- Finishes the rear end of a binocular's hinge, next to the user's face. It keeps fingers off greased springs and a nut.
- All positions are from the nut's rear face, on the hinge axis.
- The axle's M10 x 1 thread stands out 5.3 mm to the rear.
- Going forward: a nut 16 mm across flats and 5 mm thick, two disc springs of 20 mm diameter over 2.4 mm, and a 20 mm washer 2 mm thick.
- The hinge arms begin 8.9 mm forward and swing; do not touch them.
- The bodies beside the hinge leave 14.3 mm of radius round the axis.
- No working load, only knocks and hands. Dew and drizzle.
- It comes off when the hinge is adjusted.
- 3,000 a year.

The axle's own thread is there, so the cap screws onto it and needs no other fixing. Run down until it meets the nut, it also jams the nut as a second lock.

I turn it from 6061 bar and anodise it black. The skirt is bored to 21.5 mm, which clears the 20 mm springs and the nut's corners at 18.5 mm. At 25 mm outside, its wall is 1.75 mm and it stays 1.8 mm inside the room beside the hinge. It reaches 8.4 mm forward, over nut and springs, and ends 0.5 mm short of the moving arms.

The M10 x 1 thread is 6.9 mm deep for an axle end of 5.3 mm, so the cap seats on the nut before the thread bottoms. The hole goes on to 8.5 mm, where the dish leaves 1.5 mm of metal behind it. The point of a 9 mm tapping drill is 2.7 mm long and would break through, so I drill short and finish the bottom flat with an end mill. The rear face has a shallow dish, 17 mm wide and 1 mm deep, and a 1 mm chamfer for the hand.

The part in OpenSCAD (millimetres):

```openscad
// Rear cap.

$fn = 96;

REAR_CAP_D = 25;
REAR_CAP_L = 11;
SKIRT_D = 21.5;
SKIRT_L = 8.4;
DISH = [17, 1];  // diameter, depth
REAR_CAP_THREAD_D = 10;
REAR_CAP_HOLE = 8.5;
CHAMFER = 1;

eps = 0.01;

// Covers the greased springs, and jams against the tension nut
module cap() {
    difference() {
        rotate_extrude()
            polygon([
                [0, -SKIRT_L],
                [REAR_CAP_D / 2, -SKIRT_L],
                [REAR_CAP_D / 2, REAR_CAP_L - CHAMFER],
                [REAR_CAP_D / 2 - CHAMFER, REAR_CAP_L],
                [0, REAR_CAP_L]
            ]);

        // Dish
        translate([0, 0, REAR_CAP_L - DISH[1]])
            cylinder(d = DISH[0], h = DISH[1] + eps);

        // Skirt
        translate([0, 0, -SKIRT_L - eps])
            cylinder(d = SKIRT_D, h = SKIRT_L + eps);

        // Blind thread hole
        translate([0, 0, -eps])
            cylinder(d = REAR_CAP_THREAD_D, h = REAR_CAP_HOLE + eps);
    }
}

cap();
```
